All the current from a welding positioner's table, up to 2,000 A, leaves the machine at one point low on its steel side wall. There a welder clamps the copper end of the return lead, up to 22 mm thick and 28 mm deep, with an ordinary spanner. The clamping point is fixed for good to the flat, 12.7 mm thick wall and has free space around it. It gets knocked, stands in dust and spatter, and is used with gloves on. Thirty are needed each year.

Current and knocks both call for a solid lump with a broad foot. Mild steel can be welded straight to the wall, so there is no bolted joint to work loose and heat up. Copper would conduct better but couldn't be welded on so simply.

I saw 101.6 mm from flat bar of 57.15 x 44.45 mm and mill one slot along it, 25 mm wide and 30.45 mm deep. The lead's end drops in from outside. The slot leaves a 14 mm floor and two 16 mm walls. One wall alone has 16 x 101.6 = 1,630 mm² at its foot, which is 1.2 A/mm² at full current.

Two M10 threads go through one wall, 42 mm apart and halfway down the slot. Their bolts press the copper flat against the opposite wall. The slot and the threads must be masked when the machine is painted, since paint under the copper would hold back the current and heat the joint. Two bolts keep a long lug from swivelling, and 16 mm of thread stands up to daily use.

CAD program (CadQuery, mm):

```python
"""Earth block."""

import cadquery as cq

EARTH_L = 101.6
EARTH_W = 57.15
EARTH_H = 44.45
EARTH_SLOT = 25
EARTH_FLOOR = 14
EARTH_BOLTS = (-21, 21)
EARTH_BOLT_Z = (EARTH_H + EARTH_FLOOR) / 2

bolts = (
    cq.Workplane("XZ")
    .pushPoints([(x, EARTH_BOLT_Z) for x in EARTH_BOLTS])
    .circle(10 / 2)
    .extrude(-EARTH_W / 2)
)

earth = (
    cq.Workplane("XY")
    .box(EARTH_L, EARTH_W, EARTH_H, centered=(True, True, False))
    .faces(">Z")
    .workplane()
    .rect(EARTH_L, EARTH_SLOT)
    .cutBlind(EARTH_FLOOR - EARTH_H)
    .cut(bolts)
)

result = earth
```
